Design the lower seat for a buffer spring on a gripper, one per tool and 3,000 a year.

The spring is stainless wire, 0.8 mm thick, 12.5 mm outside and 10.9 mm inside, with closed ends. It pushes down with 5.6 N at rest and 10.1 N when the buffer is fully in. Beneath the seat is the flat top of an anodised aluminium body, which the wire mustn't scratch. A 7.95 mm stem rises from the body through the middle of the seat and spring; the spring must stay clear of it.

From the body's top to the bushing above is 21 mm at rest, of which the spring needs 19 to 20 mm. With the buffer in, that gap shrinks to 11 mm, and a guide bush stands 1 mm down into it. The spring is always under load.

It is a stepped ring with no fastening: the spring's 5.6 N keeps it down on the body. The plate is 1.5 mm thick, which leaves the spring 19.5 mm, and 13 mm across, so the 12.5 mm coil rests wholly on it and not on the anodising.

A raised step, 10.4 mm in diameter and 0.8 mm high, enters the end coil with 0.25 mm of play all round. That centres the spring and holds this coil at least 1.1 mm clear of the stem. The 8.1 mm bore slips over the stem.

I turn and drill it from brass C360 bar and barrel plate it with nickel. Chamfers of 0.3 mm on the outer edges and the top of the bore help the coil and the stem to enter.

The model, in CadQuery:

```python
"""Collar."""

import cadquery as cq

EDGE = 0.3  # broken edges and small lead-ins
COLLAR_D, COLLAR_T = 13, 1.5
COLLAR_BORE = 8.1
PILOT_D, PILOT_H = 10.4, 0.8  # centres the spring's end coil

collar = (
    cq.Workplane("XY")
    .circle(COLLAR_D / 2)
    .extrude(COLLAR_T)
    .edges("%CIRCLE")
    .chamfer(EDGE)
    .faces(">Z")
    .workplane()
    .circle(PILOT_D / 2)
    .extrude(PILOT_H)
    .faces(">Z")
    .workplane()
    .hole(COLLAR_BORE)
    .faces(">Z")
    .edges()
    .chamfer(EDGE)
)

result = collar
```
